A printed wiring box of 72 × 153 mm needs a lid that also carries two small air units on its outside. The box has four posts on 56 × 137 mm for 3.5 mm tapping screws. Their 7 mm collars set the lid's height over a foam gasket. From the lid's centre, a pressure regulator (36 × 32 mm) sits at −8, −26 mm and a pressure switch (34 × 30 mm) at 0, 23 mm, each with two M4 threads 22 mm apart across the box. Cables leave through an M16 gland at 0, 52 mm. The regulator's knob is turned by hand. The joint must keep IP54. 12 a year.

Someone turns the regulator's knob, so the lid has to hold screws firmly as well as seal. It is a flat 2 mm plate of stainless steel 304, laser-cut with all its holes and deburred; it needs no coating.

At 68 × 149 mm it stays 2 mm inside the box's outline all round, so its edge doesn't stick out where a sleeve could catch.

The corner holes are 4 mm. They clear the tapping screws but not the 7 mm collars, so the lid lands on the collars and the foam is squeezed by the same amount every time. Two pairs of 4.5 mm holes take the units' screws from inside, and a 16.4 mm hole takes the gland. The 4.5 mm holes open into the box, so these M4 screws are the self-sealing kind, with an O-ring under the head.

The part in build123d (millimetres):

```python
"""Air lid."""

from build123d import *

CLEAR = {2.5: 2.9, 3: 3.4, 4: 4.5, 5: 5.5, 6: 6.6, 8: 9, 10: 11, 12: 12.5}  # clearance holes by metric thread size
UP = (0, 0, 1)
BASE = (Align.CENTER, Align.CENTER, Align.MIN)
LID_T = 2
BOX_W = 72
BOX_H = 153
BOX_R = 7
BOX_SCREWS = (56, 137)
REGULATOR_AT = (-8, -26)
SWITCH_AT = (0, 23)
LID_GLAND_AT = (0, 52)
UNIT_SCREWS = 22


def grid(dx, dy):
    return [(i * dx / 2, j * dy / 2) for i in (-1, 1) for j in (-1, 1)]


def at_z(points, z):
    return [(x, y, z) for x, y in points]


def facing(point, way):
    return Plane(point, z_dir=way).location


def holes(points, way, d, depth):
    with Locations(*[facing(p, way) for p in points]):
        Cylinder(d / 2, depth, align=BASE, mode=Mode.SUBTRACT)


def slab(length, width, thickness, r, low=0, mode=Mode.ADD, at=((0, 0),)):
    with BuildSketch(Plane.XY.offset(low)) as outline:
        with Locations(*at):
            RectangleRounded(length, width, r)
    extrude(outline.sketch, thickness, mode=mode)


UNIT_SCREW_AT = [(x + s * UNIT_SCREWS / 2, y) for x, y in (REGULATOR_AT, SWITCH_AT) for s in (-1, 1)]


def box_lid(*openings):
    with BuildPart() as lid:
        slab(BOX_W - 4, BOX_H - 4, LID_T, BOX_R - 2)
        for points, d in ((grid(*BOX_SCREWS), 4), *openings):
            holes(at_z(points, 0), UP, d, LID_T)
    return lid.part


result = box_lid((UNIT_SCREW_AT, CLEAR[4]), ([LID_GLAND_AT], 16.4))
```
